We need the upright side wall of a transport robot's frame. It closes the frame beside a drive wheel and backs the outer panels. We build 300 a year, left and right together.

Datum: the floor under the wheel axle, with y along the robot and z up.

- The wheel is 160 mm in diameter, its axle at z 80. It is pulled out sideways through this wall.
- A pivot pin with a 22 mm head, at z 70 and 155 mm ahead of the axle, is also drawn out sideways.
- The steel floor plate lies at z 30 to 32.5. Steel cross walls stand at y ±170 and rise to z 197.
- The side panel takes M3 screws at y ±120, the end skirts at y ±196; all at z 58 and 182. The panels lie flat on this wall.

Wheel loads bypass it; the side panel weighs about 0.3 kg. Indoor use.

This is a flat wall with large openings and light loads, so I laser-cut it from 2.5 mm S235, which welds to the floor plate and cross walls.

The blank is 416 mm long and runs from z 30 to 197. That covers the cross walls' full height and leaves 12 mm beyond the outer screws. The wheel's arch has a radius of 88 mm about the axle, with straight legs down to the lower edge. The wheel passes with 8 mm to spare, and 29 mm of sheet remains above it.

A 26 mm hole clears the pin's head by 2 mm all round. Only one is needed, but I cut it at both y −155 and +155, so that one piece serves left and right.

Eight 4.2 mm holes take M3 clinch nuts, because the sheet is thin for a thread. Two 46 × 66 mm windows take out weight and keep 19 mm from the arch.

CAD program (OpenSCAD, mm):

```openscad
// Side frame. Arches over a wheel, and backs the side panel and the skirts' ends; x is the robot's y, y its height.

$fn = 96;

SIDES = [1, -1];  // behind and ahead of the axle
CLINCH_HOLE = 4.2;  // M3 clinch nuts
PANEL_SCREW_Y = 120;
SKIRT_SCREW_Y = 196;
SIDE_SCREW_Z = [58, 182];
FRAME_T = 2.5;
BELLY_Z = 30;
FRAME_TOP = 197;
BAY_Y = 88;
SIDE_FRAME_HALF = 208;
ARCH_R = BAY_Y;
PIN_WAY = 26;  // wheel and pivot pin come out through it
WHEEL_D = 160;
AXLE_Z = WHEEL_D / 2;
PIVOT_Y = -155;
PIVOT_Z = 70;

module rounded_rectangle(size, r) {
    offset(r = r)
        square([size[0] - 2 * r, size[1] - 2 * r], center = true);
}

module arch() {
    hull()
        for (y = [0, AXLE_Z])
            translate([0, y])
                circle(r = ARCH_R, $fn = 360);
}

module side_frame() {
    translate([0, 0, -FRAME_T])
        linear_extrude(height = FRAME_T)
            difference() {
                translate([-SIDE_FRAME_HALF, BELLY_Z])
                    square([2 * SIDE_FRAME_HALF, FRAME_TOP - BELLY_Z]);
                arch();
                for (s = SIDES) {
                    translate([s * PIVOT_Y, PIVOT_Z])
                        circle(d = PIN_WAY);
                    translate([s * 125, 134])  // lightening windows
                        rounded_rectangle([46, 66], 14);
                    for (y = [PANEL_SCREW_Y, SKIRT_SCREW_Y], z = SIDE_SCREW_Z)
                        translate([s * y, z])
                            circle(d = CLINCH_HOLE);
                }
            }
}

side_frame();
```
